- Holds the rear bearing of a hollow drive shaft inside a robot's elbow.
- Datum: shaft axis, in the plane of two milled ledges; z rearward, x across, y up.
- Bearing: 30 × 42 × 7 mm, from z = 0 to 7. Its outer ring must be held both ways.
- Ledges, one each side: M6 threads at x ±51, y 5; 6 mm dowels at x ±51, y −8.
- A toothed pulley turns behind z = 11.3; its 33 mm hub reaches forward to the bearing.
- Below, a motor carrier slides 2 mm either way. At its nearest it leaves radius 27 free round the shaft, and y above −15 at the ledges.
- Four cable couplers are tied up above the right-hand side, near x = 38.
- Load: belt pull of about 200 N across the shaft, at up to 2,250 rpm.
- It must go back to the same place after service.
- 300 needed each year.

The load is small; position is what matters. So this is a flat piece milled from 6061 plate, with the bearing's seat and the dowel holes cut in one set-up.

The pulley leaves 11.3 mm, and I use 10. The bearing sits 7 mm deep from the front, against a 3 mm lip with a 38 mm opening. Two M3 threads on a 48.5 mm circle take screws with large washers, which overlap the outer ring and keep it in.

Round the bearing the plate has a radius of 26.5 mm, just inside the room that the sliding carrier leaves. Two ears, 26 mm high, reach to x ±58 and rest on the ledges.

One dowel hole fits closely and locates. The other has 0.2 mm of play and only sets the angle, so the two never fight over their spacing. A 5 mm hole in the upper edge at x = 38 takes the foot of the couplers' cable tie.

The part in FreeCAD (millimetres):

```python
"""Bearing bridge."""

import FreeCAD as App
import Part
from FreeCAD import Vector

LEAD = 0.5  # lead-in chamfer of seats and spigots
SLIP = 0.02
CLOCK = 0.2  # of the drilled holes that a dowel only clocks
CLEARANCE = {3: 3.4, 4: 4.5, 5: 5.5, 6: 6.6, 8: 9, 10: 11}


def through_holes(spots, d, depth):
    return [Part.makeCylinder(d / 2, depth + 1, Vector(x, y, -0.5)) for x, y in spots]


def pin_holes(pins, d, depth):
    """Of two dowels, the first locates and the second clocks."""
    return through_holes(pins[:1], d + SLIP, depth) + through_holes(pins[1:], d + CLOCK, depth)


def seat(d, depth):
    """A round H7 recess with a lead-in, centred on its face's origin."""
    return [Part.makeCylinder(d / 2, depth), Part.makeCone(d / 2 + LEAD, d / 2, LEAD)]


BEARING_4 = (30, 42)
BEARING_W = 7
TIE_PEG = (5, 7)
BRIDGE_SCREWS, BRIDGE_PINS = ([(51, y), (-51, y)] for y in (5, -8))
BRIDGE_T, BRIDGE_R, BRIDGE_EARS = 10, 26.5, (116, 26, 5, 0, -1)

# Ears with rounded corners
width, height, radius, x, y = BRIDGE_EARS
ears = Part.makeBox(width, height, BRIDGE_T, Vector(x - width / 2, y - height / 2, 0))
ears = ears.makeFillet(radius, [e for e in ears.Edges if abs(e.CenterOfMass.z - BRIDGE_T / 2) < 0.001])

# Round hub, blended into the ears
bridge = Part.makeCylinder(BRIDGE_R, BRIDGE_T).fuse(ears).removeSplitter()
bridge = bridge.makeFillet(8, [e for e in bridge.Edges
                               if abs(e.CenterOfMass.z - BRIDGE_T / 2) < 0.001
                               and 15 < abs(e.CenterOfMass.x) < BRIDGE_R])

# Bearing seat and the opening above it
for tool in seat(BEARING_4[1], BEARING_W):
    bridge = bridge.cut(tool)
bridge = bridge.cut(Part.makeCylinder((BEARING_4[1] - 4) / 2, BRIDGE_T + 1, Vector(0, 0, -0.5)))

# Screws, dowels and M3 threads
holes = through_holes(BRIDGE_SCREWS, CLEARANCE[6], BRIDGE_T)
holes += pin_holes(BRIDGE_PINS, 6, BRIDGE_T)
holes += through_holes([(48.5 / 2, 0), (-48.5 / 2, 0)], 3, BRIDGE_T)

# Blind hole for the tie's peg, in the far side
far = y + height / 2
holes.append(Part.makeCylinder(TIE_PEG[0] / 2, TIE_PEG[1] + 1.5,
                               Vector(38, far + 0.5, BRIDGE_T / 2), Vector(0, -1, 0)))

for hole in holes:
    bridge = bridge.cut(hole)

result = bridge.removeSplitter()
Part.show(result)
```
